- Takes the motor's drive in a slim servo and passes it to a pinion on the same axis.
- Driven by a 7-tooth motor pinion: module 0.3, 20°, shifted by +0.6, 2.94 mm over the tips, at 5.25 mm centres. The ratio is 4:1 and total backlash 0.03 mm.
- Carried by its own pinion, which has eight teeth of module 0.3, shifted by +0.6. They are turned down to 2.7 mm over the tips where the wheel sits, with a root of 2.01 mm and a shoulder above.
- Room: a channel 9.1 mm wide. Along the axis there is 0.95 mm between the deck below and another wheel above, and it may touch neither. Beside it turns the next gear's boss, 2.26 mm across, on an axis 5.55 mm from the wheel's; it must clear that too.
- Motor torque in a stall: 4 mN m. Wheel speed: about 7,750 rpm, in grease.
- 3,000 needed a year.

The tooth force is small: 4 mN m on the motor pinion's 1.05 mm pitch radius is 3.8 N. A face 0.6 mm wide is therefore enough, and it leaves 0.35 mm of the axial room to share between both sides.

A 4:1 ratio gives 28 teeth. A shift of -0.6 balances the motor pinion's and keeps the centres at 5.25 mm. It also brings the wheel down to 8.64 mm, 0.23 mm clear of the channel on each side. The next gear's boss is closer: 5.55 - 4.32 - 1.13 leaves 0.1 mm, so the wheel can't grow to the channel's width.

The hole is drilled to 2.3 mm and broached with eight slots that fit the pinion's stub teeth, 0.012 mm tight on the diameter. The teeth carry the torque, so the press only has to keep the wheel in place. The blank is turned from 16MnCr5, broached, hobbed and case hardened against wear.

The model, in FreeCAD:

```python
"""First wheel, number 0 of the train. Origin on its axis, in its lower face, which runs 0.1 mm above the deck."""

import math
import FreeCAD as App
import Part
from FreeCAD import Vector


class Teeth:
    """Involute teeth as a hob cuts them; backlash thins each tooth."""

    def __init__(self, module, count, shift, tip_d, backlash):
        self.module = module
        self.count = count
        self.shift = shift
        self.tip_d = tip_d
        self.backlash = backlash

    @property
    def pitch_d(self):
        return self.module * self.count

    @property
    def root_d(self):
        return self.module * (self.count - 2.5 + 2 * self.shift)


class Mesh:
    """A pinion, the wheel that it drives, and that wheel's width."""

    def __init__(self, pinion, wheel, width):
        self.pinion = pinion
        self.wheel = wheel
        self.width = width


MODULE, SHIFT, PRESSURE_ANGLE, HOB_TIP_R = 0.3, 0.6, 20, 0.11  # of the whole train


def mesh(small, large, pinion_d, width, backlash):
    """The pinion is shifted out against undercut and for a rim over its bore, and topped to a land of a quarter module; the wheel is shifted in."""
    pinion = Teeth(MODULE, small, SHIFT, pinion_d, backlash / 2)
    wheel = Teeth(MODULE, large, -SHIFT, round(MODULE * (large + 2 - 2 * SHIFT), 2), backlash / 2)
    return Mesh(pinion, wheel, width)


MESHES = (
    mesh(7, 28, 2.94, width=0.6, backlash=0.03),
    mesh(8, 29, 3.26, width=0.7, backlash=0.03),
    mesh(9, 28, 3.58, width=1.2, backlash=0.02),
    mesh(9, 28, 3.58, width=2.3, backlash=0.015),
    mesh(11, 29, 4.2, width=4, backlash=0.015),
)
PRESS = 0.012
STUB, STUB_ROOT = 0.3, 0.1  # a wheel is pressed on its pinion's teeth, which are turned down to stubs: over and under the pitch diameter


def tooth_outline(teeth):
    """A gear's outline, with a tooth on +X: involute flanks, and the fillets that the hob's round tips leave."""
    angle, pitch_r, step = math.radians(PRESSURE_ANGLE), teeth.pitch_d / 2, 2 * math.pi / teeth.count
    base_r, root_r, outer_r, nose = pitch_r * math.cos(angle), teeth.root_d / 2, teeth.tip_d / 2, HOB_TIP_R
    thickness = teeth.module * (math.pi / 2 + 2 * teeth.shift * math.tan(angle)) - teeth.backlash
    rise = root_r + nose - pitch_r

    def on_fillet(slope):
        across = -rise / math.tan(slope)
        x, y = pitch_r + rise - nose * math.sin(slope), across + nose * math.cos(slope)
        return math.hypot(x, y), (thickness / 2 - rise * math.tan(angle) + nose / math.cos(angle) + across) / pitch_r - math.atan2(y, x)

    def on_flank(r):
        roll = math.acos(base_r / r)
        return r, thickness / (2 * pitch_r) + math.tan(angle) - angle - math.tan(roll) + roll

    def place(r, turn, tooth, side=1):
        a = tooth * step + side * turn
        return Vector(r * math.cos(a), r * math.sin(a), 0)

    def spline(curve, tooth, side):
        b = Part.BSplineCurve()
        b.interpolate([place(*p, tooth, side) for p in curve])
        return b.toShape()

    root = [on_fillet(math.pi / 2 - (math.pi / 2 - angle) * k / 5) for k in range(6)]
    flank = [root[-1], *(on_flank(root[-1][0] + (outer_r - root[-1][0]) * (k / 5) ** 2) for k in range(1, 6))]
    edges = []
    for tooth in range(teeth.count):
        edges += [spline(root, tooth, -1), spline(flank, tooth, -1)]
        edges.append(Part.Arc(place(*flank[-1], tooth, -1), place(outer_r, 0, tooth), place(*flank[-1], tooth)).toShape())
        edges += [spline(flank, tooth, 1), spline(root, tooth, 1)]
        edges.append(Part.Arc(place(*root[0], tooth), place(root_r, step / 2, tooth), place(*root[0], tooth + 1, -1)).toShape())
    return Part.Face(Part.Wire(edges))


stage = 0
width = MESHES[stage].width

wheel = tooth_outline(MESHES[stage].wheel).extrude(Vector(0, 0, width))

# A drilled hole, broached to a press fit on the stubs of its pinion
pinion = MESHES[stage + 1].pinion
stubs = Teeth(pinion.module, pinion.count, pinion.shift, pinion.pitch_d + STUB - PRESS, pinion.backlash + PRESS / 2)
wheel = wheel.cut(Part.makeCylinder((pinion.pitch_d - STUB_ROOT) / 2, width))
wheel = wheel.cut(tooth_outline(stubs).extrude(Vector(0, 0, width)))

result = wheel
Part.show(result)
```
